Beginners fly this 134 g quadcopter into walls. Each rotor needs a guard on its outer corner that the owner fits and removes by hand while the propeller is off. Datum: rotor axis, angles from the craft's outward diagonal, heights from the ground.

- It mounts on a fixed ring: radius 12.1 to 13.3, z 32 to 35.8, free over 120 degrees each side of the diagonal.
- Three lugs stand on the ring at 0 and ±58 degrees: 3.1 mm wide, radius 12.2 to 13.2, top at z 36.7, inner edge ramped.
- A gear inside the ring, radius 11.6, can rise to z 36.0.
- The blades sweep to radius 77.6, nowhere lower than z 40.3, and at z 45 to 47 near the tips.
- A flat wall from either side or from the corner must meet the guard first, at 1 m/s.
- Reach no more than 105 mm from the axis.
- Every gram costs flight time.
- 240,000 a year, for outdoor use.

Snapping on and off and taking knocks both call for a tough, springy plastic, so the guard is one PA6 moulding.

The rim is an arc of 90 mm radius over 107 degrees, just past both sides of the craft. A wall touches it 14 mm before the blades. Its section is 4 x 2.8 mm. Toward its ends it narrows as it grows taller, and past 47 degrees, beyond where a wall from the side strikes, it tapers both ways. The ends rise to z 50, past the height of the blade tips. Two spokes at ±31 degrees run below the blades. They are slim to save mass, so the guard gives when pushed from above or below.

The hit at 1 m/s sets the rim's size. With these guards the craft weighs about 139 g and carries 0.5 x 0.139 x 1² = 0.07 J. Hit at the corner, a rim 2 mm wide at 82.5 mm radius bends in by about 2.6 mm per newton (damp PA6, 1000 MPa), so it has taken only 0.007 J when its 6 mm are used up and the blades strike the wall. At 4 mm wide and 90 mm radius the rim bends in by about 0.7 mm per newton. It takes 0.5 x 10² / 0.7 = 71 N mm, or 0.07 J, in 10 mm, and so stops the craft within the 14 mm before the blades. A wall from the side strikes two guards at once, and each takes half. The rim reaches 92 mm from the axis, and costs about 5 g more over the four guards than the small one.

The collar wraps 214 degrees of the ring, more than half, so it cannot slide off sideways. Three hooks catch 0.8 mm under the ring with flat faces. They have 0.25 mm of play, because the barbs rise as the collar spreads. Windows over the hooks drop over the lugs, which stop the guard from turning, and let the tool form the hooks without slides.

A flange rests on the ring and takes the load when the rim is lifted. Over the gear it is relieved by 0.5 mm, which leaves 0.3 mm.

The model, in build123d:

```python
"""Guard."""

import math
from build123d import *

RING_IN, RING_OUT, RING_TOP = 12.1, 13.3, 35.8
GUARD_R = 90  # a wall that bends the rim in has 14 mm to go before it meets the blades
GUARD_SPOKES_AT = 31
COLLAR_IN, COLLAR_OUT = RING_OUT + 0.1, RING_OUT + 1.3
COLLAR_BOTTOM, COLLAR_ARC = 30.2, 214
FLANGE_IN, FLANGE_ARC, FLANGE_T = 11, 146, 1.2
FLANGE_RELIEF = 0.5  # over the gear, which rises by its end play in flight, and up to the propeller's hub after a knock
HOOKS_AT, HOOK_W = (-58, 0, 58), 3.5
HOOK_BARB, HOOK_PLAY = 0.8, 0.25  # the barbs rise as the collar spreads, and need this play under the ring to drop in
SPOKE = [(13.1, -4.6), (16.4, -2, 5), (85.5, -1.8, 5), (88.2, -5.5), (88.8, -5.5)]
SPOKE_Z, SPOKE_T = (34, 38), (2.8, 2)  # height and thickness, at the collar and at the rim
# the rim is 4 wide to stop the craft at 1 m/s; it narrows as it grows taller, and past 47 degrees tapers both ways
HORN = [(35, 36.6, 39.4, 4), (38, 36.6, 39.6, 4), (41, 36.6, 40.4, 3.8), (44, 36.9, 41.7, 3.4), (47, 38.2, 43.4, 3.2), (49.5, 40.8, 45.1, 2.8),
        (51.5, 44.2, 46.9, 2.2), (53.3, 48.2, 49.6, 1.6)]
BALL_AT, BALL_Z, BALL_D = 53.5, 49, 2.8
RIM_TIP = 32
HOOK_Z = RIM_TIP - HOOK_PLAY  # the guards' catches, under the rings


def polar(r, degrees, at=(0, 0)):
    return at[0] + r * math.cos(math.radians(degrees)), at[1] + r * math.sin(math.radians(degrees))


def flipped(corners, sx=-1, sy=1):
    return [(sx * x, sy * y, *rest) for x, y, *rest in corners][::sx * sy]


def outline(corners, z=0, inset=0):
    """A closed wire of lines and corner arcs at height z, moved inward by inset."""
    points = [Vector(c[0], c[1], z) for c in corners]
    turns = []
    for k, corner in enumerate(corners):
        a, b = (points[k] - points[k - 1]).normalized(), (points[(k + 1) % len(points)] - points[k]).normalized()
        left = math.copysign(1, a.cross(b).Z)
        half = math.acos(max(-1, min(1, a.dot(b)))) / 2
        inward = Vector(-a.Y - b.Y, a.X + b.X).normalized()
        tip = points[k] + inward * (inset / math.cos(half))
        r = max(corner[2] - left * inset, 0.15) if any(corner[2:]) else 0
        turns.append((tip - a * r * math.tan(half), tip + inward * left * r * (1 / math.cos(half) - 1), tip + b * r * math.tan(half), r))
    edges = []
    for k, (start, middle, end, r) in enumerate(turns):
        edges.append(Edge.make_line(turns[k - 1][2], start))
        if r:
            edges.append(Edge.make_three_point_arc(start, middle, end))
    return Wire(edges)


def prism(corners, z0, z1, inset=0):
    return Solid.extrude(Face(outline(corners, z0, inset)), (0, 0, z1 - z0))


def sector(points, arc=360, middle=180):
    """A profile of (radius, z) turned through arc about z."""
    return Solid.revolve(Face(Wire.make_polygon([(r, 0, z) for r, z in points])), arc, Axis.Z).rotate(Axis.Z, middle - arc / 2)


def rim_section(degrees, low, high, width):
    """A barrel-shaped section of the guard's rim."""
    def at(dr, z):
        return Vector(*polar(GUARD_R + dr, degrees), z)
    flat, middle = width / 2 - 0.25, (low + high) / 2
    return Wire([Edge.make_line(at(-flat, low), at(flat, low)), Edge.make_three_point_arc(at(flat, low), at(width / 2, middle), at(flat, high)),
                 Edge.make_line(at(flat, high), at(-flat, high)), Edge.make_three_point_arc(at(-flat, high), at(-width / 2, middle), at(-flat, low))])


(inner, outer), (root, end), top = SPOKE_Z, SPOKE_T, RING_TOP + FLANGE_T
with BuildPart() as part:
    add(Solid.revolve(Face(rim_section(-HORN[0][0], *HORN[0][1:])), 2 * HORN[0][0], Axis.Z))
    under, over = ([(COLLAR_IN + 0.3, inner + side * root / 2), (COLLAR_OUT + 1, inner + side * root / 2), (GUARD_R + 1, outer + side * end / 2)]
                   for side in (-1, 1))
    rise = sector(under + over[::-1], 90, 0)
    spoke = prism([*SPOKE, *flipped(SPOKE, 1, -1)], 30, 42) & rise
    for side in (1, -1):
        add(Solid.make_loft([rim_section(side * angle, *row) for angle, *row in HORN]))
        with Locations((*polar(GUARD_R, side * BALL_AT), BALL_Z)):
            Sphere(BALL_D / 2)
        add(spoke.rotate(Axis.Z, side * GUARD_SPOKES_AT))
    add(sector([(COLLAR_IN + 0.05, COLLAR_BOTTOM), (COLLAR_OUT - 0.15, COLLAR_BOTTOM), (COLLAR_OUT, inner), (COLLAR_OUT - 0.1, RING_TOP),
                (COLLAR_IN - 0.02, RING_TOP)], COLLAR_ARC, 0))
    # the flange lies on the ring out to the collar's ends, where it bears when the rim is lifted; its middle reaches over the gear
    seat, relief = RING_IN + 0.1, RING_TOP + FLANGE_RELIEF
    add(sector([(seat, RING_TOP), (COLLAR_OUT - 0.1, RING_TOP), (COLLAR_OUT - 0.2, top - 0.3), (COLLAR_OUT - 0.5, top), (seat, top)],
               COLLAR_ARC, 0))
    add(sector([(FLANGE_IN, relief), (RING_IN - 0.2, relief), (seat, RING_TOP), (seat, top), (FLANGE_IN, top)], FLANGE_ARC, 0))
    # snap hooks below windows: a lead-in of 36 degrees, and a flat catch under the ring
    heel, tip = COLLAR_IN + 0.3, RING_OUT - HOOK_BARB
    barb = [(heel, COLLAR_BOTTOM), (heel, HOOK_Z), (tip, HOOK_Z), (tip, HOOK_Z - 0.3), (COLLAR_IN, COLLAR_BOTTOM)]
    add([sector(barb, math.degrees((HOOK_W - 0.8) / RING_OUT), angle) for angle in HOOKS_AT])
    window = [(RING_IN, RING_TOP - 0.5), (COLLAR_IN, RING_TOP - 0.5), (COLLAR_IN + 0.06, top + 1), (RING_IN, top + 1)]
    add([sector(window, math.degrees(HOOK_W / RING_OUT), angle) for angle in HOOKS_AT], mode=Mode.SUBTRACT)

result = part.part
```
